A child's parent opens this door with a screwdriver for every charge of a toy car, and the screw must stay with it. Datum: the middle of the car's belly, at its underside; x across, y to the rear, z up, in mm.
- It closes a bay 54.4 × 19.0, centred on the datum, between chassis walls at x ±28.6.
- Fixed plates, 1.5 thick and flush with the belly, begin at y ±10.3. The rear one has a notch 9 wide, down to y 16.9.
- In front, grooves 2.2 wide at x ±13 leave 2.9 free above the plate.
- An M2 thread waits at x 0, y 13. A retaining washer, 0.3 thick, sits on the screw inside the door.
- The 19 g battery pushes down with 14 N in a landing.
- 60,000 a year.

One screw is all that anyone should have to undo, so the front edge hooks in. Two tongues, 1.8 mm wide, reach 1.8 mm past the edge and lie over the front plate. Their undersides rise by 0.2 mm toward the tip, so the door can be tilted in.

The screw lies outside the bay. A rounded ear, 8.5 mm wide, carries its 2.3 mm hole into the notch of the rear plate, and the washer behind keeps the screw in the door.

The door is a flat ABS moulding, 1.5 mm thick, flush with its neighbours. Its 56.6 × 20.3 mm leave 0.3 mm at the ends and 0.15 at the long edges. Carried at tongues and screw, about 24 mm apart, it bends with some 84 N mm under 14 N, only about 4 MPa over its width and some 6 at the root of the ear.

The model, in CadQuery:

```python
"""Battery door."""

import cadquery as cq

CLEAR_D = 2.3
PLATE_T = 1.5
DOOR_X = 28.3
PLATE_Y = (10.3, 21.1)
DOOR_SCREW_Y = 13
NOTCH_W = 9
TONGUE_X = 13

edge = PLATE_Y[0] - 0.15

plate = (
    cq.Workplane("XY")
    .box(2 * DOOR_X, 2 * edge, PLATE_T, centered=(True, True, False))
    .edges("|Z")
    .fillet(1)
)
tab = (
    cq.Workplane("XY", origin=(0, edge, 0))
    .box(NOTCH_W - 0.5, 12.2, PLATE_T, centered=(True, True, False))
    .edges("|Z")
    .fillet(1)
)
door = (
    plate.union(tab)
    .faces(">Z")
    .workplane(origin=(0, DOOR_SCREW_Y, PLATE_T))
    .hole(CLEAR_D)
)

tongue = (
    cq.Workplane("YZ", origin=(TONGUE_X - 0.9, 0, 0))
    .polyline([
        (-edge + 3, PLATE_T),
        (-edge + 2.6, PLATE_T + 1.2),
        (-edge - 1.8, PLATE_T + 1.2),
        (-edge - 1.8, PLATE_T + 0.25),
        (-edge, PLATE_T + 0.05),
        (-edge, PLATE_T),
    ])
    .close()
    .extrude(1.8)
)

result = door.union(tongue).union(tongue.mirror("YZ"))
```
